A robot controller sits in an open sheet-steel tub on a pedestal. The tub needs a lid that a technician can take off.

- Tub: 180 mm wide and 150 mm high outside, 1.5 mm walls, with its opening facing sideways. The rim is the datum.
- The two upright side walls each have two 3.2 mm holes for 2.9 mm tapping screws, 8.5 mm behind the rim and 55 mm above and below the middle.
- The controller's face is 3.5 mm behind the rim. Its sides stay at least 6 mm from the tub's side walls.
- A plate lies 25 mm below the tub.
- Only 48 V or less inside; dry hall, dust, occasional wiping.
- The lid must come away without a tool once its screws are out.
- 120 a year.

With screws coming in from the sides, the lid needs something to screw into behind the tub's walls. I bend two flanges, 17 mm high overall, on a 1.5 mm DC01 sheet. They stand 176 mm apart outside, just inside the tub's side walls, and have 2.2 mm pilots in which the tapping screws cut their own thread. No nuts are needed.

The tub is 177 mm wide inside, and flanges set to that width would have no play. Powder adds about 0.08 mm to each flange, so the coated lid would be some 0.16 mm too wide and bind, and paint inside the tub makes it worse. At 176 mm there is 0.5 mm of play a side before coating; the screws then draw the tub's thin walls against the flanges.

Each flange is 146.4 mm long, which leaves 0.3 mm to the tub's upper and lower walls. Lips along the sheet's upper and lower edges lie on the rim and close the gap. The upper lip ends flush with the tub. The lower one stands out 4 mm, so that a finger can pull the lid off, and stays well clear of the plate below.

At this number laser and press brake need no tool of their own. The lid is powder-coated.

The part in build123d (millimetres):

```python
"""Tall box cover, lying on its outer face: that face is z = 0, the tub's rim is at z = 1.5, and +y points down in use."""

import math
from collections import namedtuple
from functools import cache
from types import SimpleNamespace as Sizes
from build123d import *

SHEET = 1.5
TALL_BOX = Sizes(name="Tall", l=180, h=150, w=86, leg=25, inset=35, port=30, vents=(180,), at=Plane((23, 137, 210), (0, -1, 0), (-1, 0, 0)).location)
LOW_BOX = Sizes(name="Low", l=117, h=94, w=70, leg=20, inset=10, port=20, vents=(0,), at=Plane((-40, -195, 177), (-1, 0, 0), (0, 1, 0)).location)
COVER_PLAY, COVER_GRIP = 0.3, 4  # a cover's lips lie on its tub's edges, and the lower one stands out for a finger
SIDE_PLAY = 0.5  # between each flange and the tub's side wall, before coating; the screws take it up
SUPPLY_Y = (-0.75, 28.75)
SUPPLY_SCREWS = (-30, 30)
INLET_AT = (-23, -29.2)
COVER_EARTH = (27, -30)
CLEAR = {2: 2.4, 2.5: 2.9, 3: 3.4, 4: 4.5, 5: 5.5, 6: 6.6, 8: 9}
DOWN = (0, 0, -1)
Bore = namedtuple("Bore", "at along d depth tap thread pitch through sink well reamed", defaults=(0, 0, 0, False, 0, None, False))


def path(points):
    """A closed outline as (from, to, radius) pieces; a positive radius turns left. A point's third number chamfers that corner, or, if negative, rounds it."""
    cut = []
    for before, here, after in zip(points[-1:] + points[:-1], points, points[1:] + points[:1]):
        p, size = Vector(here[:2]), here[2] if len(here) > 2 else 0
        back, on = (Vector(before[:2]) - p).normalized(), (Vector(after[:2]) - p).normalized()
        reach = size if size >= 0 else -size / math.tan(math.radians(back.get_angle(on)) / 2)
        cut.append((tuple(p + back * reach)[:2], tuple(p + on * reach)[:2], math.copysign(size, on.cross(back).Z) if size < 0 else 0))
    pieces = [piece for k, (a, b, r) in enumerate(cut) for piece in ((a, b, r), (b, cut[(k + 1) % len(cut)][0], 0))]
    return [piece for piece in pieces if math.dist(piece[0], piece[1]) > 1e-6]


def sketch(points, plane=Plane.XZ):
    with BuildSketch(plane) as drawn:
        with BuildLine():
            for a, b, r in path(points):
                RadiusArc(a, b, -r) if r else Line(a, b)
        make_face()
    return drawn.sketch


def oblong(x0, x1, y0, y1, corner=0):
    return [(x0, y0, corner), (x1, y0, corner), (x1, y1, corner), (x0, y1, corner)]


@cache
def cutter(hole):
    """What drill, tap and countersink take out, from z = 0 downward."""
    r = hole.d / 2
    mouth = ([(hole.sink / 2, 0), (r, r - hole.sink / 2)] if hole.sink else
             [(hole.well[0] / 2, 0), (hole.well[0] / 2, -hole.well[1]), (r, -hole.well[1])] if hole.well else
             [(hole.tap / 2, 0), (hole.tap / 2, -hole.thread), (r, -hole.thread)] if hole.tap else [(r, 0)])
    with BuildPart() as tool:
        revolve(sketch([(0, 0.5), (mouth[0][0], 0.5), *mouth, (r, -hole.depth), (0, -hole.depth - 0.6 * r)]), Axis.Z)
    return tool.part


def mouth(hole, sunk=0.0):
    """The place of a screw in a hole, its head so far in."""
    return Plane(Vector(hole.at) + Vector(hole.along) * sunk, z_dir=-Vector(hole.along)).location


def drill(holes):
    add([cutter(hole._replace(at=None, along=None)).moved(mouth(hole)) for hole in holes], mode=Mode.SUBTRACT)


def sheet_piece(outline, t, cutouts=(), rounds=(), holes=()):
    """A flat piece on z = 0, with cut-outs, round (x, y, diameter) holes from the laser, and drilled ones."""
    with BuildPart() as piece:
        with BuildSketch():
            add(sketch(outline, Plane.XY))
            for cutout in cutouts:
                add(sketch(cutout, Plane.XY), mode=Mode.SUBTRACT)
            for x, y, d in rounds:
                with Locations((x, y)):
                    Circle(d / 2, mode=Mode.SUBTRACT)
        extrude(amount=t)
        if holes:
            drill(holes)
    return piece.part


Folded = namedtuple("Folded", "x y height t walls floor lips", defaults=((0, 0),))  # walls: {angle: cut-outs as (along, height)}; floor: cut-outs; lips: toward -y and +y


def wall_span(f, angle):
    """How far a wall stands from the middle, and half the length of its bend and of its face."""
    out, across = (f.x / 2, f.y / 2) if angle % 180 == 0 else (f.y / 2, f.x / 2)
    return (out, across - 2 * f.t - 0.5, across - f.t - 0.2) if len(f.walls) == 4 else (out, across, across)


def lip(x, y, out):
    """The floor's edge from (x, y) to (-x, y); a lip keeps clear of the bends."""
    return [(x, y), *([(x - 1, y), (x - 1, y + out, -0.5), (1 - x, y + out, -0.5), (1 - x, y)] if out else []), (-x, y)]


def disc(x, y, d):
    return oblong(x - d / 2, x + d / 2, y - d / 2, y + d / 2, -d / 2)


def supply_screws():
    return [Bore((x, y, LOW_BOX.w), DOWN, 0, 0) for y in SUPPLY_Y for x in SUPPLY_SCREWS]


def box_cover(b):
    pilots = [disc(y, 10, 2.2) for y in (20 - b.h / 2, b.h / 2 - 20)]
    (x, y), w, h, edge = INLET_AT, INLET_CUT_H / 2, INLET_CUT_W / 2, SHEET + COVER_PLAY
    mains = [oblong(x - w, x + w, -y - h, -y + h, -1), *[disc(p[0], -p[1], CLEAR[4]) for p in (COVER_EARTH, *[hole.at for hole in supply_screws()])]]
    return Folded(b.l - 2 * (SHEET + SIDE_PLAY), b.h - 2 * edge, 17, SHEET, {0: pilots, 180: pilots}, mains if b is LOW_BOX else [], (edge, edge + COVER_GRIP))


INLET_CUT_W = 27.5  # cut-out width
INLET_CUT_H = 47.5  # cut-out height


def turn_points(points, quarters):
    for _ in range(quarters):
        points = [(-y, x, *edge) for x, y, *edge in points]
    return points


f = box_cover(TALL_BOX)

x, y = [size / 2 - 2 * f.t * (angle in f.walls) for size, angle in ((f.x, 0), (f.y, 90))]
with BuildPart() as tray:
    add(sheet_piece([*lip(x, y, f.lips[1]), *turn_points(lip(x, y, f.lips[0]), 2)], f.t, f.floor))
    for angle, cutouts in f.walls.items():
        out, bend, face = wall_span(f, angle)
        foot, turn = 2 * f.t + 1, Rot(0, 0, angle)
        corner = [(out - 2 * f.t, 0), (out, 0, -2 * f.t), (out, foot), (out - f.t, foot), (out - f.t, f.t, -f.t), (out - 2 * f.t, f.t)]
        extrude(turn * sketch(corner), bend, both=True)
        add(turn * Plane.YZ.offset(out - f.t).location * sheet_piece(oblong(-face, face, foot, f.height), f.t, cutouts))

result = tray.part
```
